The lift plate of a shelf robot is 3 mm steel, 600 × 850 mm. Its long sides are straight, its ends are bowed to 700 mm radius and its corners rounded to 85 mm. The bare edge would flutter, cut hands and bend when it catches a shelf. It needs an edging underneath, flush with the outline.

One design should serve both ends of the plate, so 4,000 a year. Ribs under the plate come to within 9 mm of the edge. When the lift is down, the plastic deck is 27 mm below the plate's underside, and at least 12 mm of that must stay open.

A strip standing on edge stiffens thin sheet well for its weight: 11 mm high and 2.5 mm thick, it is (11/2.5)², about 19 times, as stiff as the same strip lying flat. It leaves 16 mm above the lowered deck. At 2.5 mm thick it passes outside the ribs with over 6 mm to spare and welds well to a 3 mm plate.

I cut it as a straight strip about 1.3 m long and roll it to half the outline: a straight, a corner, the bowed end, a corner and a straight. Both halves are the same piece turned round. The joints fall on the straight sides, where the ends butt squarely and no curve has to match. Left square, the strip's two lower edges could still cut hands, so both are rounded to 0.5 mm while the strip is straight, before it is rolled and coated. The upper edges stay square for the weld.

It is S355 like the structural steel it is welded to, and is powder coated with the finished plate.

CAD program (CadQuery, mm):

```python
"""Plate rim."""

import cadquery as cq

END_R, CORNER_R = 700, 85
RAIL_T = 2.5

PLATE_W = 600
PLATE_L = 850
PLATE_RIM_H = 11
RIM_EDGE_R = 0.5  # hands meet the lower edges


def upright(inset, height, half_w, half_l):
    """Half of the plate from y = 0: straight sides, bowed end, round corners."""
    bow = (
        cq.Workplane("XY")
        .center(0, half_l - END_R)
        .circle(END_R - inset)
        .extrude(height)
    )
    return (
        cq.Workplane("XY")
        .center(0, END_R / 2)
        .rect(2 * (half_w - inset), END_R)
        .extrude(height)
        .intersect(bow)
        .edges("|Z")
        .edges(">Y")
        .fillet(CORNER_R - inset)
    )


rim = upright(0, PLATE_RIM_H, PLATE_W / 2, PLATE_L / 2).cut(
    upright(RAIL_T, PLATE_RIM_H, PLATE_W / 2, PLATE_L / 2)
)
rim = (
    rim.faces("<Z")
    .edges()
    .filter(lambda e: e.Length() > 2 * RAIL_T)
    .fillet(RIM_EDGE_R)  # the butting ends stay square
)

result = rim
```
